- Carries four cables, up to 8 mm thick, across a weed boat through the inside of a running conveyor belt.
- Datum: underside of the two upper side rails. These are 30 mm high, with inner faces 940 mm apart.
- The belt's return run passes 25 mm below the datum. Slide strips lie 30 mm above it.
- Lower rails lie under the upper ones, with a 35 mm gap between. The cables leave through that gap, some with 25 mm plugs already fitted.
- Fore and aft, 380 mm is free between cross tubes.
- Wet, with vibration. 30 a year.

Cables must never touch the belt, yet must go in and out with their plugs on. An open trough does both; a closed pipe would have to be wide enough for the plugs.

It is one piece of 3 mm 5052 sheet, laser-cut and bent up along both sides, 70 mm wide and 43 high. The 64 mm inside takes four cables side by side. 5052 bends to the 3 mm inside radius and welds to the rails.

The floor lies 18 mm below the datum, which leaves 7 mm over the returning belt. The sides end 5 mm under the slide strips.

The floor stops 30 mm short of each rail, so a 25 mm plug can drop through and out between the rails. Its bare cut ends would chafe the cables as the boat shakes, so a rubber U-shaped edge trim, 1 mm thick and 58 mm long to fit the flat between the bends, is glued over each after welding and before the cables go in; 29 mm stays open for the plug, and 6 mm between trim and belt. The trim is bought, so the model shows the sheet alone. Only the upper 25 mm of each side runs on, as ears that butt against the upper rails for welding.

The model, in CadQuery:

```python
"""Cable duct. The ears of its sides reach on to the upper rails.
A bought rubber edge trim, 1 thick, is glued over each end of the floor after welding; it isn't drawn here.

x runs across the boat. z = 0 is the underside of the floor, 18 below the datum.
BUNK_Z and DUCT_FLOOR_Z are heights in the boat, whose zero lies 15 below the datum.
"""

import cadquery as cq

FRAME_TUBE = (30, 30, 3)
TUBE = FRAME_TUBE[0]
SHEET = 3
BUNK_Z = 30
RAIL_Y = 485
RAIL_IN = RAIL_Y - TUBE / 2
DUCT_W = 70
DUCT_H = 43
DUCT_BEND = 3
DUCT_FLOOR_Y, DUCT_FLOOR_Z = 440, -3  # its floor ends short of the rails, so that a plug 25 across goes out between them
DUCT_EAR_Z = BUNK_Z - TUBE / 2 - DUCT_FLOOR_Z

inside = DUCT_W - 2 * SHEET
channel = (
    cq.Workplane("XY", origin=(0, 0, SHEET))
    .box(2 * RAIL_IN, inside, DUCT_H, centered=(True, True, False))
    .edges("|X and <Z")
    .fillet(DUCT_BEND)
)
notches = (
    cq.Workplane("XY")
    .rarray(2 * RAIL_IN, 1, 2, 1)
    .box(2 * (RAIL_IN - DUCT_FLOOR_Y), 2 * DUCT_W, 2 * DUCT_EAR_Z)
    .edges("|Y")
    .fillet(SHEET)
)
trough = (
    cq.Workplane("XY")
    .box(2 * RAIL_IN, DUCT_W, DUCT_H, centered=(True, True, False))
    .edges("|X and <Z")
    .fillet(DUCT_BEND + SHEET)
    .cut(channel)
    .cut(notches)
)

result = trough
```
